The first planetary stage of our hub reducer needs its carrier, the piece that the planets' pins stand in and that drives the next stage.

Measure from the face of the spacer it sits against, which is 23.5 mm outside. The next stage's sun has a hexagonal end, 17.06 mm across flats, from 0.5 mm before that face to 6 mm past it. Three ground pins of 8 mm stand on a 30 mm circle. The planets on them are 11.7 mm wide with their middle at 12.5 mm, and a 0.5 mm thrust washer runs under each. A light ring ties the pins' far ends together, but count on the carrier alone. At peak torque each pin is pushed sideways with 1280 N. The stage turns at 500 rpm in grease, inside a 44.5 mm bore. 400 a year.

The pins hang out of this disc, so what matters is how hard they pry in their holes. With 6 mm of depth, all that the planets and washers leave, 1280 N acts 9.5 mm from the hole's middle. The edge pressure is 1280 / (8 x 6) + 6 x 12,160 / (8 x 6²), about 280 MPa. That rules out aluminium and leaves little for plain carbon steel, so the disc is 42CrMo4.

The three holes are reamed to 7.97 mm and hold the pins by interference alone. The central hexagon is 17 mm across flats and presses onto the sun. It passes the torque by shape, which a round press fit only 6 mm long would have to do by friction.

The outside is 43 mm. That leaves 2.5 mm of steel outside each pin and 0.75 mm to the bore it turns in. The disc is turned from bar, and both faces stay flat, one for the spacer and one for the washers.

CAD program (build123d, mm):

```python
"""First carrier."""

import math
from build123d import *

DRIVE = 0.03
EDGE = 0.3
M1 = 0.5
SUN1 = 20
PLANET1 = 40
PLANETS = 3
ORBIT1 = M1 * (SUN1 + PLANET1) / 2
PIN1_D = 8
CARRIER_D = 43
CARRIER_T = 6
HEXAGON = 17


def polar(radius, angle):
    return radius * math.cos(math.radians(angle)), radius * math.sin(math.radians(angle))


def circle_of(diameter, count, start=0):
    return [polar(diameter / 2, start + 360 * k / count) for k in range(count)]


def section(corners, origin=0):
    """A closed half section as (radius, z) points, z from origin, with its chamfers cut."""
    plain = [Vector(c[0] / 2, c[1] - origin) for c in corners]
    points = []
    for k, corner in enumerate(corners):
        ways = (plain[k - 1], plain[(k + 1) % len(plain)])
        points += [plain[k] + (w - plain[k]).normalized() * corner[2] for w in ways] if len(corner) > 2 else [plain[k]]
    return [(round(p.X, 4), round(p.Y, 4)) for p in points]


def tube_section(bore, outside, length, edge=EDGE):
    return section([(bore, 0, edge), (outside, 0, edge), (outside, length, edge), (bore, length, edge)])


def sketch_of(points):
    with BuildSketch(Plane.XZ) as half:
        Polygon(*points, align=None)
    return half.sketch


PINS1 = circle_of(2 * ORBIT1, PLANETS)
CARRIER_SECTION = tube_section(HEXAGON - 0.2, CARRIER_D, CARRIER_T)

with BuildPart() as carrier:
    revolve(sketch_of(CARRIER_SECTION), Axis.Z)
    with BuildSketch():
        RegularPolygon(HEXAGON / 2, 6, major_radius=False, rotation=30)
        with Locations(*PINS1):
            Circle((PIN1_D - DRIVE) / 2)
    extrude(amount=CARRIER_T, mode=Mode.SUBTRACT)

result = carrier.part
```
